- Sits between a motor's power socket and its connector box, and keeps coolant spray out (IP65).
- Datum: the socket's axis.
- Socket: flange 41 square with corners of radius 4; barrel Ø31 behind it.
- Box: flat machined seat of the same outline, with a Ø32 bore.
- Four M3 screws at (±15.9, ±15.9) clamp the flange; they end in blind threads.
- The socket is fitted with its leads already soldered on, its axis level, so the gasket must not slip while the screws are started.
- The screws earth the socket; the gasket need not conduct.
- 400 a year.

The screws carry the earth path, so plain NBR will do. It resists coolant and oil and is die-cut from 1 mm sheet. Clamped to 0.85, it fills the marks of machining on the seat.

The outline follows the 41 mm flange. The Ø32 opening matches the box's bore and passes the Ø31 barrel. At the middle of each side 4.5 mm of rubber remains, which is the narrowest place of the seal.

The screw holes are only Ø3.1. The M3 screws therefore hold the gasket in place while the socket and its stiff leads are lined up. Each hole keeps 3 mm of rubber to the outer edge and 4.9 mm to the opening.

The model, in OpenSCAD:

```openscad
// Receptacle gasket.

$fn = 96;

GASKET = 1;
BOX_CORNER = 3;
MOUTH_BORE = 32;  // across
RECEPTACLE_FLANGE = 41;
RECEPTACLE_HOLES = 31.8;
RECEPTACLE_SCREW = 3;

function square_of(half) =
    [[half, half], [-half, half], [-half, -half], [half, -half]];

RECEPTACLE_SCREWS = square_of(RECEPTACLE_HOLES / 2);

module rounded_square(size, r) {
    offset(r = r)
        square(size - 2 * r, center = true);
}

module gasket() {
    linear_extrude(height = GASKET)
        difference() {
            rounded_square(RECEPTACLE_FLANGE, BOX_CORNER + 1);
            circle(d = MOUTH_BORE);
            for (p = RECEPTACLE_SCREWS)
                translate(p)
                    circle(r = RECEPTACLE_SCREW / 2 + 0.05);
        }
}

gasket();
```
